Two side plates form a quadcopter's nose cage, which holds the pilot's camera and an action camera above it. This is the left one. Positions are in mm: x from the centre line, y aft from the motors' centre, z from the belly plate's underside.

- Inner face at x = 11.5. The pilot's camera between the plates is 20 wide.
- It stands on the belly plate at z = 3 and on the deck at z = 13.5; the deck's front edge is at y = -156.4.
- M3 screws from below: (14.5, -162.2) at the belly plate, (14.5, -153.2) at the deck.
- Cross posts with M3 ends meet the inner face at y, z = (-167.5, 40.5) and (-141, 46).
- Camera pivot: y, z = (-178.5, 31), with a second screw 5.6 away that swings from straight below it to 35 degrees forward. A soft insert surrounds both paths by 2.9.
- An antenna tube, 5.3 thick, crosses at (-164.8, 12.6).
- Its share of the action camera's load is 6 N in flight; crashes are worse.
- 1,500 a year.

Crashes decide here, since 6 N is little. I want a tough, stiff plate with threads in its edge, so it is milled from 7075 and anodised.

The plate is 6.5 thick where screws need it. The upright M3 holes then have 1.5 of wall inside and 2 outside, and the posts' countersunk heads sink in fully. Elsewhere it steps down to 4.3, and to 3.2 in the panels, to save mass.

The lower edge is stepped to stand on both plates at once. A 1.6 radius relief in the step's corner clears the deck's edge, which a milled fillet would foul. The front thread is 5.8 deep, and its core hole opens into the window above.

That window's sill is at 9.6, just under the antenna tube. Two more windows lighten the upper part. The three-cornered camera opening follows the insert's outline, so the insert can't turn. A 1.2 bevel takes the sharpness off the front edge.

CAD program (FreeCAD, mm):

```python
"""Left cheek. Its inner face lies on x = 0."""

import math
import FreeCAD as App
import Part
from FreeCAD import Vector

PLATE_T = 3
ARM_T = 7.5
Z_ARM = PLATE_T
Z_DECK = Z_ARM + ARM_T
Z_FLOOR = Z_DECK + PLATE_T
M3_CLEAR = 3.2
M3_SINK = 6.8
M3_CORE, RUN_OUT = 2.5, 0.9
FOOT_SCREW = (14.5, -162.2)
CHEEK_SCREW = (14.5, -153.2)
BELLY_NOSE = -167.5
CHEEK_IN, CHEEK_T, CHEEK_RIM, CHEEK_PANEL = 11.5, 6.5, 4.3, 3.2
CHEEK_HEEL, CHEEK_PEAK, CHEEK_BROW, CHEEK_TIP, CHEEK_STEP = (-147.5, Z_FLOOR), (-122.8, 53.3), (-185, 43.3), (-192.8, 23.3), -156.5
CHEEK_BEVEL = 1.2  # along the front edge
RELIEF_R = 1.6  # clears the deck's edge
CHEEK_LOW_FIELD = [(-171, -2, 0), (-171, 11.5, 0), (-162.5, 13.5, 1.6), (-158, 21.4, 1), (-148.5, 21.4, 1.6), (-137, 35.5, 1.6), (-147, 43, 1), (-147, 56, 0), (-155.5, 56, 0),
                   (-163, 36.5, 1), (-168, 35, 1), (-179, 50, 0), (-200, 50, 0), (-200, -2, 0)]
CHEEK_PANEL_FIELD = [(-189, 23.6, 1.6), (-174.5, 12.5, 1.6), (-163.5, 14.2, 1.6), (-158.6, 22.2, 1), (-147, 22.2, 1.6), (-147, 39, 1.6), (-160.5, 39, 1.6), (-162.4, 35.7, 1),
                     (-168.4, 34, 1), (-173.5, 40.8, 1.6), (-182.8, 39.2, 1.6)]
SILL = 9.6
CHEEK_WINDOWS = [[(-162.5, 36.5, 1.1), (-147.5, 37, 1.1), (-147.5, 43.2, 1.1), (-160, 41.3, 1.1)],
                 [(-144.3, 26.8, 1.1), (-137.6, 35.2, 1.1), (-144.3, 40.2, 1.1)],
                 [(-177, 14.3, 1.1), (-170.2, SILL, 1.1), (-161.6, SILL, 1.1), (-161.6, 20, 1.1), (-174, 20, 1.1)]]
NOSE_POSTS = [(-167.5, 40.5), (-141, 46)]
FOOT_TAP, CHEEK_TAP = 5.8, 5.3  # the foot's core hole opens into the sill
CAMERA_AT = (-178.5, 31)
TILT_RANGE = 35
LOCK_R = 5.6
INSERT_R = 2.9
OUTER_FIRST = (1, -1)


def rounded(corners, level=0):
    """A face through corners (y, z, radius), at x = level."""
    points = [Vector(level, y, z) for y, z, radius in corners]
    bends = []
    for i, point in enumerate(points):
        radius = corners[i][2]
        if not radius:
            bends.append([point])
            continue
        back = (points[i - 1] - point).normalize()
        ahead = (points[(i + 1) % len(points)] - point).normalize()
        half = back.getAngle(ahead) / 2
        reach = radius / math.tan(half)
        middle = (back + ahead).normalize() * (radius / math.sin(half) - radius)
        bends.append([point + back * reach, point + middle, point + ahead * reach])
    edges = []
    for i, bend in enumerate(bends):
        start = bends[i - 1][-1]
        if start.distanceToPoint(bend[0]) > 1e-6:
            edges.append(Part.LineSegment(start, bend[0]).toShape())
        if len(bend) == 3:
            edges.append(Part.Arc(*bend).toShape())
    return Part.Face(Part.Wire(edges))


def heading(a, b):
    return math.degrees(math.atan2(b[1] - a[1], b[0] - a[0]))


def step(origin, angle, along, across=0.0):
    c, s = math.cos(math.radians(angle)), math.sin(math.radians(angle))
    return origin[0] + along * c - across * s, origin[1] + along * s + across * c


def turned(profile):
    """A solid of revolution about z from (radius, z) corners."""
    points = [Vector(r, 0, z) for r, z in profile]
    face = Part.Face(Part.makePolygon(points + points[:1]))
    return face.revolve(Vector(0, 0, 0), Vector(0, 0, 1), 360)


def tapped(depth):
    """A blind M3 hole that runs up from z = 0, with the drilled run-out."""
    return turned([(0, 0), (1.5, 0), (1.5, depth), (M3_CORE / 2, depth), (M3_CORE / 2, depth + RUN_OUT), (0, depth + RUN_OUT + 0.3 * M3_CORE)])


def insert_outline(radius):
    """Round the pivot and both ends of the lock screw's arc; symmetric about -z."""
    diagonal = radius * math.sqrt(0.5)
    flank = [(0, radius), (LOCK_R, radius), (LOCK_R + diagonal, diagonal), (LOCK_R + radius, 0)]
    a, b = [[Vector(0, *step((0, 0), -90 + side * TILT_RANGE / 2, along, side * across)) for along, across in flank]
            for side in OUTER_FIRST]
    edges = [
        Part.LineSegment(a[0], a[1]),
        Part.Arc(a[1], a[2], a[3]),
        Part.Arc(a[3], Vector(0, 0, -LOCK_R - radius), b[3]),
        Part.Arc(b[3], b[2], b[1]),
        Part.LineSegment(b[1], b[0]),
        Part.Arc(b[0], Vector(0, 0, radius), a[0]),
    ]
    return Part.Face(Part.Wire([e.toShape() for e in edges]))


through = Vector(CHEEK_T, 0, 0)
toe = (BELLY_NOSE, Z_ARM)
cheek = rounded([(*toe, 1), (CHEEK_STEP, Z_ARM, 0), (CHEEK_STEP, Z_FLOOR, 0), (*CHEEK_HEEL, 1), (*CHEEK_PEAK, 0.6), (*CHEEK_BROW, 1.5), (*CHEEK_TIP, 2)]).extrude(through)

low = Vector(0, CHEEK_STEP, Z_FLOOR - 2 * RELIEF_R)
high = Vector(0, CHEEK_STEP, Z_FLOOR)
relief = Part.Wire([
    Part.Arc(low, Vector(0, CHEEK_STEP - RELIEF_R, Z_FLOOR - RELIEF_R), high).toShape(),
    Part.LineSegment(high, low).toShape(),
])
cheek = cheek.cut(Part.Face(relief).extrude(through))

for corners in CHEEK_WINDOWS:
    cheek = cheek.cut(rounded(corners).extrude(through))

camera_hole = insert_outline(INSERT_R).extrude(through)
camera_hole.Placement = App.Placement(Vector(0, *CAMERA_AT), App.Rotation(Vector(1, 0, 0), -TILT_RANGE / 2))
cheek = cheek.cut(camera_hole)

for field, level in ((CHEEK_LOW_FIELD, CHEEK_RIM), (CHEEK_PANEL_FIELD, CHEEK_PANEL)):
    cheek = cheek.cut(rounded(field, level).extrude(through))

front = heading(CHEEK_TIP, CHEEK_BROW)
bevel = [Vector(x, *step(CHEEK_TIP, front, -CHEEK_T, across)) for x, across in
         ((CHEEK_RIM, -CHEEK_BEVEL), (CHEEK_RIM - 2 * CHEEK_BEVEL, CHEEK_BEVEL), (CHEEK_RIM, CHEEK_BEVEL))]
run = Vector(0, *step((0, 0), front, math.dist(CHEEK_TIP, CHEEK_BROW) + 2 * CHEEK_T))
cheek = cheek.cut(Part.Face(Part.makePolygon(bevel + bevel[:1])).extrude(run))

for y, z in NOSE_POSTS:
    cheek = cheek.cut(Part.makeCone(M3_SINK / 2, 0, M3_SINK / 2, Vector(CHEEK_T, y, z), Vector(-1, 0, 0)))
    cheek = cheek.cut(Part.makeCylinder(M3_CLEAR / 2, CHEEK_T + 2, Vector(-1, y, z), Vector(1, 0, 0)))

for (x, y), z, depth in ((FOOT_SCREW, Z_ARM, FOOT_TAP), (CHEEK_SCREW, Z_FLOOR, CHEEK_TAP)):
    cheek = cheek.cut(tapped(depth).translated(Vector(x - CHEEK_IN, y, z)))

result = cheek.removeSplitter()
Part.show(result)
```
